This plate hangs a surgical holder arm on a table's side rail and carries its turning column. 60 a year. Positions are from the column's axis, with X toward the table.

- Rail: 25 x 10 or 28.6 x 9.5 mm, outer face at X 130, top just below the plate's underside. The arm must hang before the clamp is tightened.
- Below: bearing housing with a 70 mm pilot and four M6 on an 86 mm circle, at 45° to X; clamp body from X 100 to 130, with four M6 at X 106 and 124.5, Y ±23; 10 mm spindle at X 110. A plastic tub closes against the underside round the housing. Its rim has a radius of 80 mm at the back and ends at X 99; three tabs, at 65°, 180° and 295° from X, rise 5 mm into the plate and reach out to radius 75.4 to centre it.
- Above: a turntable runs 16 mm over the underside. Its 8 mm pin, at radius 57 and opposite the rail at mid-turn, reaches 6 mm below it and must stop at ±160°. A seal ring of 126 to 136 mm is pressed in 1.5 mm deep.
- A 60 mm square knob pad is centred at X 107.
- Load: 60 Nm tipping about the rail. Wiped with disinfectant.

The turntable's underside is 16 mm up, so a 14 mm plate leaves a 2 mm running gap. I mill it from 6061 and have it anodised, as disinfectant can attack bare aluminium. It is a disc of 82.5 mm radius with a 98 mm wide tongue toward the rail. At the tongue, less the 1 mm pad recess, the spindle's bore and two countersinks, 60 Nm gives 60,000 / (61 x 13² / 6) = 35 MPa.

The tongue ends in a hook. Its upright lip stands at X 140.5 and drops 9.5 mm, so the arm hangs behind a 10 mm rail by itself. A 45° slope from X 137 then wedges the rail's edge outward as the clamp closes.

The pin runs in a 5 mm deep arc slot, whose floor is 1 mm below its tip and whose ends are the stops. Stepped pockets from below take out weight and leave 2.5 mm under both slot and seal groove. Their outer wall, at radius 75.75, centres the tub's tabs with 0.3 mm of play. Countersinks keep the M6 heads below the turntable. The upper edges are broken by 1.5 mm and the nose is rounded to 8 mm for wiping.

The part in CadQuery (millimetres):

```python
"""Base plate."""

import math
import cadquery as cq

RAIL_TOP, DECK = 221, 235                            # underside and top of the base plate
TURN_RANGE = 160
PLATE_R = 82.5
TONGUE_W = 98
TONGUE_END = 153
PLATE_EDGE = 1.5
NOSE_R = 8
HOOK_ROOT = 137
LIP_X, LIP_DROP, LIP_LEAD = 140.5, 9.5, 1            # the upright lip behind the rail, on which the arm hangs until the knob is tight
SPINDLE_X = 110
PAD_X = 107
PAD_SIZE = 60
PAD_FLOOR = 234
TUB_FRONT = 99
TUB_CORNER = 18
A1_BODY = 70
SEAL_D = 136
SEAL_BORE = 126
SEAL_T = 1.5
TABLE_TOP = 245
A1_STOP_R = 57
STOP_D = 8
STOP_L = 14
EDGE_R = 4
CLEARANCE = {2.5: 2.9, 3: 3.4, 4: 4.5, 5: 5.5, 6: 6.6}
LEAD_IN = 0.4


def sin(degrees):
    return math.sin(math.radians(degrees))


def cos(degrees):
    return math.cos(math.radians(degrees))


def polar(radius, degrees, centre=(0, 0)):
    return centre[0] + radius * cos(degrees), centre[1] + radius * sin(degrees)


def heading(a, b):
    return math.degrees(math.atan2(b[1] - a[1], b[0] - a[0]))


def ring(diameter, count, start=0, centre=(0, 0)):
    return [polar(diameter / 2, start + k * 360 / count, centre) for k in range(count)]


def level(z):
    return cq.Workplane("XY", origin=(0, 0, z))


def stop_slot(radius, start, end, pin, z0, z1):
    """An arc slot in which a pin of that diameter runs from start to end, 0.25 clear of the sides."""
    trim = math.degrees(0.25 / radius)
    a, middle, b = start + trim, (start + end) / 2, end - trim
    half = pin / 2 + 0.25
    return (
        level(z0)
        .moveTo(*polar(radius + half, a))
        .threePointArc(polar(radius + half, middle), polar(radius + half, b))
        .threePointArc(polar(half, b + 90, polar(radius, b)), polar(radius - half, b))
        .threePointArc(polar(radius - half, middle), polar(radius - half, a))
        .threePointArc(polar(half, a - 90, polar(radius, a)), polar(radius + half, a))
        .close()
        .extrude(z1 - z0)
    )


HOUSING_SCREWS = ring(86, 4, 45)
BODY_SCREWS = [(x, y) for x in (106, 124.5) for y in (-23, 23)]
A1_SLOT_FLOOR = TABLE_TOP - STOP_L - 1


def base_outline(z):
    corner, corner_r = (TUB_FRONT - TUB_CORNER, TONGUE_W / 2 - TUB_CORNER - 1), TUB_CORNER + 2
    side, blend_r = TONGUE_W / 2, 20

    # the straight flank leaves the round plate towards the corner of the tub
    flank = heading((0, 0), corner) + math.degrees(math.acos((PLATE_R - corner_r) / math.hypot(*corner)))
    plate_x, plate_y = polar(PLATE_R, flank)

    # the hollow blend between the flank and the side of the tongue
    blend_y = side + blend_r
    blend_x = (PLATE_R + blend_r - blend_y * sin(flank)) / cos(flank)
    flank_x, flank_y = polar(-blend_r, flank, (blend_x, blend_y))

    return (
        level(z)
        .moveTo(plate_x, plate_y)
        .threePointArc((-PLATE_R, 0), (plate_x, -plate_y))
        .lineTo(flank_x, -flank_y)
        .tangentArcPoint((blend_x, -side), relative=False)
        .lineTo(TONGUE_END - EDGE_R, -side)
        .tangentArcPoint((TONGUE_END, -side + EDGE_R), relative=False)
        .lineTo(TONGUE_END, side - EDGE_R)
        .tangentArcPoint((TONGUE_END - EDGE_R, side), relative=False)
        .lineTo(blend_x, side)
        .tangentArcPoint((flank_x, flank_y), relative=False)
        .close()
    )


def pad_recess():
    return (
        level(PAD_FLOOR)
        .center(PAD_X, 0)
        .rect(PAD_SIZE + 0.6, PAD_SIZE + 0.6)
        .extrude(DECK - PAD_FLOOR)
        .edges("|Z")
        .fillet(EDGE_R + 0.3)
    )


def column_stop_slot():
    return stop_slot(A1_STOP_R, 180 - TURN_RANGE, 180 + TURN_RANGE, STOP_D, A1_SLOT_FLOOR, DECK)


def base_pockets():
    """Two steps under the back of the plate."""
    return (
        stop_slot(63.5, 57, 303, 24, RAIL_TOP, A1_SLOT_FLOOR - 2.5),
        stop_slot(69.5, 54, 306, 12, RAIL_TOP, DECK - 4),
    )


def across(*points):
    """A prism right across Y, from its (x, z) corners."""
    return cq.Workplane("XZ").polyline(points).close().extrude(100, both=True)


def nose_rounding(z, radius):
    """What comes off a nose right across Y to round its upper edge at z."""
    centre = (TONGUE_END - radius, z - radius)
    return (
        cq.Workplane("XZ")
        .moveTo(centre[0], z)
        .threePointArc(polar(radius, 45, centre), (TONGUE_END, centre[1]))
        .lineTo(TONGUE_END + 1, centre[1])
        .lineTo(TONGUE_END + 1, z + 1)
        .lineTo(centre[0], z + 1)
        .close()
        .extrude(100, both=True)
    )


def seal_groove(bore, d, face):
    return level(face - SEAL_T).circle(d / 2).circle(bore / 2).extrude(SEAL_T)


def housing_seat():
    """The bore for the housing, with a lead-in at the underside."""
    r = A1_BODY / 2
    return (
        cq.Workplane("XZ")
        .polyline([
            (0, RAIL_TOP),
            (r + LEAD_IN, RAIL_TOP),
            (r, RAIL_TOP + LEAD_IN),
            (r, DECK + 0.5),
            (0, DECK + 0.5),
        ])
        .close()
        .revolve(360, (0, 0, 0), (0, 1, 0))
    )


low, slope_end = RAIL_TOP - LIP_DROP, RAIL_TOP - (LIP_X - HOOK_ROOT)
plate = (
    base_outline(low)
    .extrude(DECK - low)
    .faces(">Z")
    .edges()
    .chamfer(PLATE_EDGE)
    .cut(across((-100, low), (LIP_X + LIP_LEAD, low), (LIP_X, low + LIP_LEAD), (LIP_X, slope_end), (HOOK_ROOT, RAIL_TOP), (-100, RAIL_TOP)))
    .cut(nose_rounding(DECK, NOSE_R))
    .cut(pad_recess())
    .cut(column_stop_slot())
    .cut(seal_groove(SEAL_BORE, SEAL_D, DECK))
)
for pocket in base_pockets():
    plate = plate.cut(pocket)

screw = 6
plate = (
    plate.cut(housing_seat())
    .copyWorkplane(level(PAD_FLOOR))
    .pushPoints([(SPINDLE_X, 0)])
    .hole(10)
    .copyWorkplane(level(DECK))
    .pushPoints(HOUSING_SCREWS)
    .cskHole(CLEARANCE[screw], 2 * 1.12 * screw, 90)
    .copyWorkplane(level(PAD_FLOOR))
    .pushPoints(BODY_SCREWS)
    .cskHole(CLEARANCE[screw], 2 * 1.12 * screw, 90)
)

result = plate
```
